This piece ties the cylinder of a hand hydraulic crimping tool to the bow that closes its head, and it carries the whole 67.3 kN of the ram. Measured forward from the cylinder's front face, two 9.9 mm pins stand at 27 mm, 31 mm either side of the ram's axis; each passes through a bow fork with a 10.1 mm slot, and one fork's floor closes against this piece at 39.2 mm. The cylinder has an M48 x 1.5 male thread over its first 19 mm and is 51 mm in diameter from 22.5 mm back. With this piece tight on the cylinder's face, both pins must stand square to the plane in which the tool's lever swings. The cylinder's seat for an M4 set screw, 4.2 mm wide and 1.5 mm deep, is 26 mm back and faces square to that plane. A 25 mm ram rod slides through, its return spring (33.5 mm outside) bears 1 mm ahead of the face, and a punch 35.4 mm wide travels between the pins and must not turn. The pin on the lever's side pulls out to open the head, and an M3 x 6 screw holds its wire tether to this piece. Use is outdoors, and 4,000 are needed a year.

The load leaves through two pins and enters through one thread, so the shape is a threaded collar with two arms. I drop forge it in 42CrMo4, with the parting through the axis and 5° draft, and temper it to 42 HRC.

- **Arms:** 12 mm thick, milled to 9.9 mm tongues that enter the forks with 0.2 mm of play. At a pin hole about 15 x 9.9 mm of steel is left, so 33.7 kN gives a mean of 230 MPa.
- **Gap:** the arms' inner faces are milled 36 mm apart. That leaves the punch 0.3 mm each side and stops it from turning. The corners at the arms' roots are rounded.
- **Collar:** 62 mm outside, which leaves 7 mm over the thread. After a 3 mm relief, 16 mm of thread engages: 67.3 kN/(π x 48 x 16/2) = 56 MPa in shear.
- **Rod bore:** 25.2 mm, as a guide for the rod.
- **Locking:** a tapped M4 hole in the collar takes a set screw. The threads of collar and cylinder are both cut from a set starting angle, so that the collar comes tight with this hole over the cylinder's seat.

The model, in FreeCAD:

```python
"""Yoke. x runs back along the ram's axis, with the cylinder's front face at x = 66; the pins run along z."""

import FreeCAD as App
import Part
from FreeCAD import Vector
from math import acos, atan2, cos, degrees, radians, sin, sqrt, tan

DRAFT = 5
STOCK = 1
POINT = 0.5 / tan(radians(59))  # length of a drill's point for each mm of diameter
PIN_X, PIN_Y, PIN_HOLE = 39, 31, 10
SHUT_X = 26.8
COLLAR_D, COLLAR_FRONT, COLLAR_REAR = 62, 59.5, 96
ARM_IN, ARM_R, ARM_HALF, ARM_TIP, ARM_SWEEP = 18, 12, 6, 29.5, [(66, 40.3), (92, 29.5)]
TONGUE_T, TONGUE_END, GAP_END, GAP_FILLET = 9.9, 57, 59.3, 3.175
TONGUE_NOSE = SHUT_X + 0.2
TETHER_AT = (65.5, 36.8)
BODY_X = 66
SPRING_SEAT = 65
LOCK_X = 92
YOKE_THREAD = 48
YOKE_BORE = [(25.2, COLLAR_FRONT - 1), (25.2, SPRING_SEAT), (35.5, SPRING_SEAT), (35.5, BODY_X), (YOKE_THREAD, BODY_X), (YOKE_THREAD, 87.5),
             (51.2, 87.5), (51.2, COLLAR_REAR - 0.5), (52.2, COLLAR_REAR)]
YOKE_RELIEF = (48.5, BODY_X, 3)
EYE_TAP = 6.5
X, Y, Z = Vector(1, 0, 0), Vector(0, 1, 0), Vector(0, 0, 1)


def spun(points):
    """The solid that an outline of (diameter, x) sweeps about the x axis."""
    half = [(0, points[0][1]), *[(d / 2, x) for d, x in points if d], (0, points[-1][1])]
    outline = Part.makePolygon([Vector(x, r, 0) for r, x in half + half[:1]])
    return Part.Face(outline).revolve(Vector(), X, 360)


def drilling(steps, start, direction):
    """A stepped hole that runs from the start along the direction and ends in the drill's point."""
    tops = [-2] + [depth for _, depth in steps]
    points = [p for (d, depth), top in zip(steps, tops) for p in ((d, top), (d, depth))]
    hole = spun(points + [(0, steps[-1][1] + POINT * steps[-1][0])])
    hole.Placement = App.Placement(start, App.Rotation(X, direction))
    return hole


def on_arc(centre, radius, angle):
    return centre + Vector(cos(radians(angle)), sin(radians(angle)), 0) * radius


def drafted(arcs, height, fillet):
    """A forged plate that tapers both ways from the parting.

    Its outline runs through arcs of (centre, radius, start angle, end angle), with straight lines between them.
    """
    inset = (height - fillet) * tan(radians(DRAFT)) + fillet / cos(radians(DRAFT))

    def rim(centre, radius, angle):
        """The plate's edge in section, from the top face to the bottom face."""
        parting = on_arc(centre, radius, angle)
        top, bottom = [
            [
                on_arc(centre, radius - inset + fillet * cos(radians(a)), angle)
                + Z * (side * (height - fillet + fillet * sin(radians(a))))
                for a in (90, 45 + DRAFT / 2, DRAFT)
            ]
            for side in (1, -1)
        ]
        return Part.Wire([
            Part.Arc(*top).toShape(),
            Part.LineSegment(top[2], parting).toShape(),
            Part.LineSegment(parting, bottom[2]).toShape(),
            Part.Arc(*reversed(bottom)).toShape(),
        ])

    faces = []
    for (centre, radius, start, end), following in zip(arcs, arcs[1:] + arcs[:1]):
        faces += rim(centre, radius, start).revolve(centre, Z, end - start).Faces
        line = on_arc(*following[:3]) - on_arc(centre, radius, end)
        if line.Length > 1e-6:
            faces += rim(centre, radius, end).extrude(line).Faces

    flats = []
    for z in (height, -height):
        edges = [e for f in faces for e in f.Edges if all(abs(v.Z - z) < 1e-6 for v in e.Vertexes)]
        flats.append(Part.Face(Part.Wire(edges)))

    shell = Part.makeShell(faces + flats)
    shell.sewShape()
    return Part.makeSolid(shell)


def yoke_forging():
    lean, rear = COLLAR_D * tan(radians(DRAFT)), COLLAR_REAR + 4
    inner = ARM_IN - 1.5 * STOCK

    eye = Vector(TONGUE_NOSE - STOCK + ARM_R, PIN_Y, 0)
    eye_top = eye + Y * ARM_R
    sweep = Part.Circle(eye_top, *[Vector(x, y, 0) for x, y in ARM_SWEEP])
    middle, sweep_r = sweep.Center, sweep.Radius
    sweep_end = degrees(atan2(eye_top.y - middle.y, eye_top.x - middle.x))

    # the arm's front side runs from the tip to touch the eye
    tip = Vector(ARM_TIP, inner, 0) - eye
    front = degrees(atan2(tip.y, tip.x)) + 360 - degrees(acos(ARM_R / tip.Length))
    tip_r = 2.5
    tip_y = inner + tip_r
    tip_x = eye.x + (ARM_R - tip_r - (tip_y - eye.y) * sin(radians(front))) / cos(radians(front))

    # the arm's rear end is round and stays inside the collar
    tail_r = 6
    tail_y = inner + tail_r
    tail_x = middle.x + sqrt((sweep_r - tail_r) ** 2 - (tail_y - middle.y) ** 2)
    tail_end = degrees(atan2(tail_y - middle.y, tail_x - middle.x))

    plan = [
        (Vector(tail_x, tail_y, 0), tail_r, -90, tail_end),
        (middle, sweep_r, tail_end, sweep_end),
        (eye_top, 0, sweep_end, 90),  # the slight hollow between sweep and eye
        (eye, ARM_R, 90, front),
        (Vector(tip_x, tip_y, 0), tip_r, front, 270),
    ]
    arm = drafted(plan, ARM_HALF, 1.5)

    outline = [(COLLAR_FRONT, 0), (COLLAR_FRONT + lean, -COLLAR_D), (rear - lean, -COLLAR_D), (rear, 0), (rear - lean, COLLAR_D), (COLLAR_FRONT + lean, COLLAR_D)]
    collar = Part.Face(Part.makePolygon([Vector(x, -COLLAR_D, z) for x, z in outline + outline[:1]]))
    collar = collar.extrude(Y * (2 * COLLAR_D))
    collar = collar.common(Part.makeCylinder(COLLAR_D / 2, rear + 1, Vector(), X))
    collar = collar.makeFillet(
        4, [e for e in collar.Edges if isinstance(e.Curve, Part.Ellipse) and e.CenterOfMass.x < BODY_X]
    )

    # the arms blend into the collar where they meet it
    forging = collar.fuse(arm).fuse(arm.mirror(Vector(), Y))
    meeting = [
        e
        for f in forging.Faces
        if f.BoundBox.ZLength > 2 * ARM_HALF + 1
        for e in f.Edges
        if e.BoundBox.ZLength < ARM_HALF and 1 < abs(e.CenterOfMass.z) < ARM_HALF + 0.1
    ]
    return forging.makeFillet(3, meeting)


part = yoke_forging()
part = part.common(spun([(120, 0), (120, COLLAR_REAR - 30), (COLLAR_D - 2, COLLAR_REAR)]))
part = part.cut(spun(YOKE_BORE))

relief_d, relief_x, relief_width = YOKE_RELIEF
part = part.cut(Part.makeCylinder(relief_d / 2, relief_width, Vector(relief_x, 0, 0), X))

# tongues and the gap between them
for z in (TONGUE_T / 2, -TONGUE_T / 2 - 4):
    part = part.cut(Part.makeBox(TONGUE_END, 100, 4, Vector(0, -50, z)))
part = part.cut(Part.makeBox(TONGUE_NOSE, 100, 2 * ARM_HALF, Vector(0, -50, -ARM_HALF)))
gap = Part.makeBox(GAP_END, 2 * ARM_IN, 4 * ARM_HALF, Vector(0, -ARM_IN, -2 * ARM_HALF))
part = part.cut(gap.makeFillet(GAP_FILLET, [e for e in gap.Edges if e.BoundBox.ZLength > 1]))

# pin, tether and lock holes
for y in (PIN_Y, -PIN_Y):
    part = part.cut(Part.makeCylinder(PIN_HOLE / 2, 4 * ARM_HALF, Vector(PIN_X, y, -2 * ARM_HALF)))
part = part.cut(drilling([(3, EYE_TAP), (2.5, EYE_TAP + 1.5)], Vector(*TETHER_AT, ARM_HALF), Vector(0, 0, -1)))
part = part.cut(drilling([(4, 8)], Vector(LOCK_X, 0, -COLLAR_D / 2), Z))

result = part.removeSplitter()
Part.show(result)
```
